A cleaning robot looks ahead with infrared emitters and receivers through an opening in its bumper. This part fills the opening. It must pass infrared but look black, and keep dust and damp out.

Datum: the robot's vertical axis, with z from the floor and y forward. The bumper is an ABS wall between radius 157.8 and 160. Its opening is cut straight along y, from x = −105 to 105 and z = 45 to 62, with 5 mm corners. Behind it an opaque sensor hood, fixed to the same bumper, begins at radius 156.5. The part goes in from behind.

The robot weighs 2.8 kg and runs into furniture at 0.28 m/s, many times a day. We need 60,000 a year.

Infrared has to pass and visible light must not, which a dyed polycarbonate does. It also survives knocks that would crack acrylic, and it welds to the ABS bumper.

The window is one curved moulding, drawn along y like the opening. A plug 1.8 mm thick fills the hole with 0.15 mm of play all round. Behind it a 1.2 mm flange overlaps the edge by 1.5 mm, which gives the weld its land and covers the joint. The flange ends at radius 156.6, just clear of the hood, so little light can creep from an emitter to a receiver.

The face lies 0.4 mm below the bumper's surface. A flat wall or cupboard door therefore touches the bumper above and below the opening, and doesn't scratch the window. A narrow edge can still hit it and push it inward against the weld, so that joint needs an impact test. The gate sits on the flange, out of sight.

The part in OpenSCAD (millimetres):

```openscad
// Bumper window. Black, but clear to infrared

$fn = 96;

BODY_R = 160;
TOP = 82;
BUMPER_T = 2.2;
WINDOW_X = 105;
WINDOW_Z = [45, 62];
WINDOW_R = 5;
FAR = 200;
eps = 0.01;

inner = BODY_R - BUMPER_T;

module ring(outer, inner) {
    difference() {
        circle(d = outer, $fn = 720);
        circle(d = inner, $fn = 720);
    }
}

// sketch in x, z
module window_opening(grow = 0) {
    offset(r = WINDOW_R + grow)
        translate([-WINDOW_X + WINDOW_R, WINDOW_Z[0] + WINDOW_R])
            square([2 * (WINDOW_X - WINDOW_R), WINDOW_Z[1] - WINDOW_Z[0] - 2 * WINDOW_R]);
}

module band(r0, r1, grow) {
    intersection() {
        linear_extrude(TOP) ring(2 * r1, 2 * r0);
        translate([0, FAR, 0])
            rotate([90, 0, 0])
                linear_extrude(FAR - 100) window_opening(grow);
    }
}

union() {
    band(inner - 1.2, inner, 1.5);
    band(inner - eps, BODY_R - 0.4, -0.15);
}
```
